- Joins a round compass housing to the top of a thin rod on a drone, and keeps the two from turning against each other.
- Datum: the housing's seat face on the rod's axis, z up.
- Housing: a plastic base with a round recess 26.2 mm across and 0.5 mm deep, bonded on. Two pegs, 2 mm across and 1.8 mm long, point down from it at y = ±9.5. The slot for its lead opens to the front, +y. Screws on a radius of 17.5 mm are driven from below, so stay inside radius 15.
- Rod: 4 mm across and bonded in, top end at z = -2, with a 1.5 mm cross hole along x at z = -4.5 for a pin 8 mm long. Its sawn length varies by a few tenths.
- Load: 30 N sideways, 5.25 mm above the seat.
- 1,000 a year; every gram here is at the top of a mast.

A wide seat for the bond and a narrow grip on the rod make a mushroom shape, which I turn from 6061-T6 bar in two chuckings and drill in a jig.

The flange is 26 mm across, to centre in the recess, and 2 mm thick, just more than the pegs' length. Two 2.1 mm holes take the pegs and fix the housing's heading while the adhesive sets. They also take it half a turn out, which would reverse the compass, so see that its lead slot faces the front before it is bonded.

Below the flange a cone runs from 11 mm down to 6.5 mm. It supports the flange and leaves metal round the cross hole, where it is about 8 mm across, so the 8 mm pin ends nearly flush.

The whole head is 11 mm high. Its bore is 4.1 mm and 9.5 mm deep, for 9 mm of rod; the spare 0.5 mm lets the pin set the height. At the lower rim the knock makes about 490 N mm. The 1.2 mm wall there sees about 21 MPa, so nothing thicker is worth its mass.

CAD program (FreeCAD, mm):

```python
"""Mast head. z = 0 is its lower rim, so the housing's seat is at z = 11."""

import FreeCAD as App
import Part
from FreeCAD import Vector

EDGE = 0.3  # lead-in and edge break
MAST_BORE = 4.1
MAST_SOCKET = 9
MAST_END_ROOM = 0.5  # behind the rod's sawn end, so that the cross pin alone sets its depth
MAST_BORE_L = MAST_SOCKET + MAST_END_ROOM
HEAD_D, HEAD_T, HEAD_CONE_D, HEAD_TIP_D, HEAD_H = 26, 2, 11, 6.5, 11
PEG_HOLE = 2.1
HEAD_PEG_R = 9.5
CROSS_PIN_D = 1.5
CROSS_PIN_IN = 2.5
HEAD_PIN_Z = MAST_SOCKET - CROSS_PIN_IN


def turned(profile):
    """A solid of revolution about z through points (radius, z)."""
    points = [Vector(x, 0, z) for x, z in profile]
    face = Part.Face(Part.makePolygon(points + points[:1]))
    return face.revolve(Vector(0, 0, 0), Vector(0, 0, 1), 360)


def cross_holes(*heights):
    """Holes along x at the given heights; the rod's cross pin needs one."""
    return [Part.makeCylinder(CROSS_PIN_D / 2, HEAD_CONE_D, Vector(-HEAD_CONE_D / 2, 0, z), Vector(1, 0, 0))
            for z in heights]


r, bore, under = HEAD_D / 2, MAST_BORE / 2, HEAD_H - HEAD_T
head = turned([(0, MAST_BORE_L), (bore, MAST_BORE_L), (bore, 0), (HEAD_TIP_D / 2, 0), (HEAD_TIP_D / 2, under - 4), (HEAD_CONE_D / 2, under), (r - EDGE, under),
               (r, under + EDGE), (r, HEAD_H), (0, HEAD_H)])
peg_holes = [Part.makeCylinder(PEG_HOLE / 2, HEAD_T, Vector(0, y, under)) for y in (HEAD_PEG_R, -HEAD_PEG_R)]
head = head.cut(peg_holes + cross_holes(HEAD_PIN_Z))

result = head
Part.show(result)
```
